- Job: carries one end of a track rail of a standing show figure, and sets how far the figure can lean before it tips.
- Datum: the rail's middle, at floor level. The rail is a 25 mm square steel tube, 240 mm long, so it ends 120 mm from the datum. The foot is joined to its underside.
- The edge that the figure tips over must lie at least 150 mm from the datum along the rail.
- A foam block covers rail and foot. Its pocket runs from 92 to 168 mm along the rail, reaches 26 mm outward from the rail's centre line, and is 34 mm high from the floor, rail included.
- Load: up to 500 N upward from the floor, at the outermost edge.
- Wet floors, indoors and out.
- 80 a year.

The tipping edge has to lie beyond the rail's end, so the foot is a short cantilever. I make it a flat plate of S235, 50 x 60 x 5 mm, laser-cut and welded under the rail, then primed with the frame, in epoxy primer. Primer alone doesn't meet the need for wet floors: it lets water through and wears off the underside, which stands in the water and would rust. So two coats of two-pack epoxy go over the primer before the foam is fitted, 0.2 mm in all, on the underside and edges too. The cut edges are ground round first, as paint draws thin on a sharp one. Where the figure is dragged and the paint scraped through, it needs touching up.

It laps the rail by 20 mm, which leaves length for a weld on both sides, and runs 40 mm past its end. That puts the edge 160 mm from the datum. With 500 N at that edge, the plate bends to 500 x 40 / 208 = 96 MPa, well under the 235 MPa yield.

The 50 mm width leaves 12.5 mm beside the tube on each side for the weld bead, and 1 mm to the foam on the outer side, or 0.8 mm once it is painted. The corners have a 6 mm radius. The plate is symmetrical, so one part fits all four places.

The part in OpenSCAD (millimetres):

```openscad
// Foot. The origin is the middle of its underside, at floor level, 130 mm along the rail from the rail's middle; y runs along the rail.

$fn = 96;

FOOT_SIZE = [50, 60];
FOOT_THICK = 5;
CORNER_RADIUS = 6;

// Bare steel; once welded it gets epoxy primer and two coats of two-pack epoxy, 0.2 in all, on the underside and edges too
linear_extrude(FOOT_THICK)
    offset(r = CORNER_RADIUS)
        offset(delta = -CORNER_RADIUS)
            square(FOOT_SIZE, center = true);
```
